The front frame of a 32 inch television surrounds the picture and hides the edge of the glass. Datum: picture centre, Y up, Z back from the frame's foremost line.

The picture is 698 x 392 mm. The glass, 711 x 405 mm, has its front at Z 5, behind foam strips 4.5 mm wide that need 1 mm. A source board, 490 x 5 mm, lies at Y −214 with its front also at Z 5; pads press it forward at X ±35 and ±185.

The outline is 732 x 433 mm, from Y −220 to 213. At Z 7 it meets the rear cover, whose rim there is a skirt 1.15 mm thick. A steel chassis flange at Z 11.5 has slots for 2.2 mm screws from behind at X 0, ±150, ±300, Y ±207.6, and at X ±360.6, Y ±70; they allow 0.8 mm of growth. Rooms reach 40 °C. It is seen every day at arm's length. 300,000 a year.

Flame-retardant PC-ABS, moulded in one piece, gives a face without joints or visible screws. The cavity forms the show face and the core everything behind it.

The opening is 700 x 394 mm, 1 mm clear of the picture all round. A bevel 3 mm wide leads the eye in, and the face falls 2.5 mm from its crest to the outer edge. The back of the face lies at Z 4, which leaves the foam its 1 mm.

Fourteen bosses, 4.4 mm across, reach back to the flange. Those near the side wall are tied to it. The face is only 2 mm thick there and the wall 2.5 mm, so ties 3 mm wide would leave sink marks on the show face. These nine are 1 mm wide at the tip and, with their draft, 1.2 mm at the face, 60% of its thickness. The set's own 50 W may warm the frame 10 K above a room at 40 °C. Against steel it then grows 58 x 10⁻⁶ x 366 mm x 30 K = 0.6 mm a side, four fifths of what the slots allow.

A tongue 1.1 mm thick and 2 mm high laps inside the cover's skirt with 0.21 mm of play and closes the seam to light. Four ribs, 1 mm high, back the source board where the pads press.

CAD program (FreeCAD, mm):

```python
"""Bezel."""

from math import radians, tan
import FreeCAD as App
import Part
from FreeCAD import Vector

WIDTH = 732
HEIGHT = 433
CORNER = 6
OPEN_W, OPEN_H = 700, 394
BORDER = (WIDTH - OPEN_W) / 2
TOP = OPEN_H / 2 + BORDER
BOTTOM = TOP - HEIGHT
MIDDLE = (TOP + BOTTOM) / 2
WALL = 2.5
DRAFT = 1
BEVEL, FACE_FALL, FACE_T, SEAM = 3, 2.5, 4, 7
LAP_T = 1.1
LAP_H = 2
CELL_H = 405
FOAM_GAP = 1
SOURCE_Y = -CELL_H / 2 - 11.5
CLAMP_X = (-185, -35, 35, 185)
CLAMP_PAD = (16, 4, 2)
CELL_Z = FACE_T + FOAM_GAP
LEDGE_Z = 11.5
RIM_X, RIM_Y = WIDTH / 2 - 5.4, TOP - 5.4
RIM_PITCH = 150
SIDE_Y = (-70, 70)
BEZEL_SCREWS = [(k * RIM_PITCH, s * RIM_Y) for k in range(-2, 3) for s in (-1, 1)] + [(s * RIM_X, y) for y in SIDE_Y for s in (-1, 1)]
SMALL_PILOT = 1.7
TIE_W = 1  # at the tip; draft makes it 1.2 at the face, which is 2 thick there

UP = Vector(0, 0, 1)
QUADRANTS = ((1, 1, 0), (-1, 1, 90), (-1, -1, 180), (1, -1, 270))


def rounded(w, h, r, at=Vector(0, 0, 0)):
    arcs = [
        Part.makeCircle(r, at + Vector(sx * (w / 2 - r), sy * (h / 2 - r), 0), UP, angle, angle + 90)
        for sx, sy, angle in QUADRANTS
    ]
    edges = []
    for i, arc in enumerate(arcs):
        following = arcs[(i + 1) % 4]
        edges += [arc, Part.makeLine(arc.Vertexes[-1].Point, following.Vertexes[0].Point)]
    return Part.Wire(edges)


def frustum(w1, h1, w2, h2, height):
    """A centred frustum on z = 0, w1 x h1 at the bottom and w2 x h2 at the top."""
    # A wedge narrows along y, so it is stood up
    wedge = Part.makeWedge(
        -w1 / 2, 0, -h1 / 2, -h2 / 2, -w2 / 2,
        w1 / 2, height, h1 / 2, h2 / 2, w2 / 2,
    )
    return wedge.rotated(Vector(0, 0, 0), Vector(1, 0, 0), 90)


def block(w, h, r, z, base, draft=DRAFT, at=(0, 0)):
    """A drafted block. Its flat end, w x h with corners of radius r, lies at z, and it spreads toward base."""
    height = abs(z - base)
    more = height * tan(radians(draft))
    low, high = (more, 0) if z > base else (0, more)
    if w == h == 2 * r:
        solid = Part.makeCone(r + low, r + high, height)
    elif r:
        # The corner axes stay upright: two crossed frustums and a quarter cone in each corner
        core_w, core_h = w - 2 * r, h - 2 * r
        pieces = [frustum(w + 2 * low, core_h, w + 2 * high, core_h, height)]
        for sx, sy, angle in QUADRANTS:
            corner = Part.makeCone(r + low, r + high, height, Vector(0, 0, 0), UP, 90)
            corner = corner.rotated(Vector(0, 0, 0), UP, angle)
            pieces.append(corner.translated(Vector(sx * core_w / 2, sy * core_h / 2, 0)))
        solid = frustum(core_w, h + 2 * low, core_w, h + 2 * high, height).multiFuse(pieces).removeSplitter()
    else:
        solid = frustum(w + 2 * low, h + 2 * low, w + 2 * high, h + 2 * high, height)
    return solid.translated(Vector(at[0], at[1], min(z, base)))


def post(d, z, base, draft=DRAFT, at=(0, 0)):
    return block(d, d, d / 2, z, base, draft, at)


def outline(inset, z, base):
    """The body's outline, inset, at z, widening toward base."""
    return block(WIDTH - 2 * inset, HEIGHT - 2 * inset, CORNER - inset, z, base, at=(0, MIDDLE))


inset = (SEAM - FACE_FALL) * tan(radians(DRAFT))
crest = rounded(OPEN_W + 2 * BEVEL, OPEN_H + 2 * BEVEL, BEVEL + 1)
shoulder = rounded(WIDTH - 2 * inset, HEIGHT - 2 * inset, CORNER - inset, Vector(0, MIDDLE, FACE_FALL))
face = Part.makeLoft([crest, shoulder], True, True)

part = (
    outline(inset, FACE_FALL, SEAM)
    .fuse(face)
    .fuse(outline(WALL - LAP_T, SEAM + LAP_H, SEAM))
    .cut(outline(WALL, FACE_T, SEAM + LAP_H))
    .cut(block(OPEN_W, OPEN_H, 1, FACE_T - 0.6, -1, 41))
    .cut(Part.Face(rounded(OPEN_W, OPEN_H, 1)).extrude(Vector(0, 0, FACE_T)))
    .removeSplitter()
)

# Screw bosses, tied to the side wall where they stand close to it
for x, y in BEZEL_SCREWS:
    part = part.fuse(post(4.4, LEDGE_Z, FACE_T, at=(x, y)))
    if y != -RIM_Y:
        outward = (x / RIM_X, 0) if abs(x) == RIM_X else (0, 1)
        tie_at = (x + outward[0] * 1.9, y + outward[1] * 1.9)
        tie_size = (3, TIE_W) if outward[0] else (TIE_W, 3)
        part = part.fuse(block(*tie_size, 0, SEAM + LAP_H, FACE_T, at=tie_at))
    part = part.cut(post(SMALL_PILOT, FACE_T, LEDGE_Z, 0.5, at=(x, y)))

# Ribs that the source board lies on
for x in CLAMP_X:
    part = part.fuse(block(CLAMP_PAD[0], 1.5, 0, CELL_Z, FACE_T, at=(x, SOURCE_Y)))

result = part.removeSplitter()
Part.show(result)
```
